A lit lens on the left side of a toy's head needs a frame that holds it in place and finishes the edge. Datum: the floor of the pocket in the head, on the ear's axis; y to the rear, z up.

- Pocket: round, 32.7 mm across, with a flat floor. The head's side is round, so the pocket is about 9 mm deep at mid-height, 6 mm at the top and almost nothing at the bottom. A four-sided bay for a decorative fin opens from it, with corners at (y, z) = (3, 13), (12, 7), (17, 16) and (10.8, 22.4) mm, plus 0.35 mm all round.
- Lens: a dome 23.0 mm across, on a collar 23.6 mm across and 1.9 mm high. Behind the collar a flange reaches down to the floor. It is 27.4 mm across there and 27.1 mm at its front shoulder, which is 9.7 mm above the floor. The lens goes in from behind.
- A lamp shines from the middle of the floor, so the inside must stay open.
- The frame may stand up to 14 mm above the floor.
- It must not turn or come off, also after an 850 mm fall.
- Yearly quantity 200,000.

The lens comes from behind, so the frame is a ring with a lip in front. The lip's opening is 23.8 mm and its underside lies at 9.7 mm, so it overlaps the lens's flange by about 1.6 mm all round. Once the frame is cemented into the pocket, the lens is shut in without glue on its clear face.

The ring is ABS, which cements well, 32 mm across and 11.8 mm high. Its wall is 1.6 mm and the inside is open for the lamp.

The fin is moulded on and fills the bay in the pocket, so the frame can go in only one way and cannot turn. A solid fin would sink as it cools. It is therefore hollowed from the front, 9 mm deep, with 1.5 mm left at the back. The front edge of the ring rises 0.5 mm toward the lens. Apart from the short lip, the walls have draft along the ear's axis, and a two-part mould makes it.

CAD program (build123d, mm):

```python
"""Ear bezel left. The origin is the brief's datum, but here z runs outward along the ear's axis, x to the rear and y up."""

import math
from build123d import *

FINE = 0.7


def cos(a):
    return math.cos(math.radians(a))


def tan(a):
    return math.tan(math.radians(a))


EAR_D = 32.0
EAR_X = 39.5
EAR_FLOOR = 28.0
LENS_D = 23.6
EAR_FIN = [(3, 13, 0.4), (12, 7, 0.4), (17, 16, 1.2), (10.8, 22.4, 1.2)]  # from the ear's centre
Z = Vector(0, 0, 1)
LEG_SIDE = Plane((0, 0, 0), x_dir=(1, 0, 0), z_dir=(0, -1, 0))  # sketches of (x, z)


def outline(corners, grow=0.0):
    """A flat face through corners (u, v) or (u, v, radius), moved outward by grow."""
    points = [Vector(*c[:2]) for c in corners]
    if sum(a.cross(b).Z for a, b in zip(points, points[1:] + points[:1])) < 0:
        return outline(corners[::-1], grow)
    turns = []
    for before, at, after, corner in zip(points[-1:] + points, points, points[1:] + points[:1], corners):
        a, b = (at - before).normalized(), (after - at).normalized()
        at = at + (a + b).cross(Z) * (grow / (1 + a.dot(b)))
        radius = corner[2] + math.copysign(1, a.cross(b).Z) * grow if len(corner) > 2 else 0
        half = a.get_angle(b) / 2
        turns.append([at - a * radius * tan(half), at + (b - a).normalized() * radius * (1 / cos(half) - 1), at + b * radius * tan(half)] if radius > 0.05 else [at])
    edges = []
    for turn, following in zip(turns, turns[1:] + turns[:1]):
        edges += [Edge.make_three_point_arc(*turn)] if len(turn) == 3 else []
        edges += [Edge.make_line(turn[-1], following[0])] if (turn[-1] - following[0]).length > 1e-6 else []
    return Face(Wire(edges))


def prism(plane, corners, length, draft=0.0, grow=0.0):
    """The outline drawn out of its plane (backward if length is negative), narrowing by draft."""
    face = outline(corners, grow)
    solid = Solid.extrude_taper(face, Z * abs(length), draft) if draft else Solid.extrude(face, Z * abs(length))
    return (solid.mirror(Plane.XY) if length < 0 else solid).moved(plane.location)


def turned(corners, grow=0.0):
    """The outline (r, z) revolved about the z axis."""
    return Solid.revolve(outline(corners, grow).moved(LEG_SIDE.location), 360, Axis.Z)


def level(z):
    return Plane.XY.offset(z)


with BuildPart() as bezel:
    r, high = EAR_D / 2, EAR_X - EAR_FLOOR
    add(prism(Plane.XY, EAR_FIN, high - 1, FINE))
    add(prism(level(high - 1), [(7.4, 14.4, 0.4), (11.6, 10.8, 0.4), (14.8, 15.9, 0.5), (10.9, 19.9, 0.5)], 2.5 - high, FINE), mode=Mode.SUBTRACT)
    add(turned([(0, 0), (r, 0), (r - 0.15, high - 1), (r - 1, high - 0.2), (LENS_D / 2 + 0.7, high + 0.3), (0, high + 0.3)]))
    add(turned([(0, 0), (r - 1.6, 0), (r - 1.75, high - 1.8), (LENS_D / 2 + 0.1, high - 1.8), (LENS_D / 2 + 0.1, high + 1), (0, high + 1)]), mode=Mode.SUBTRACT)

result = bezel.part
```
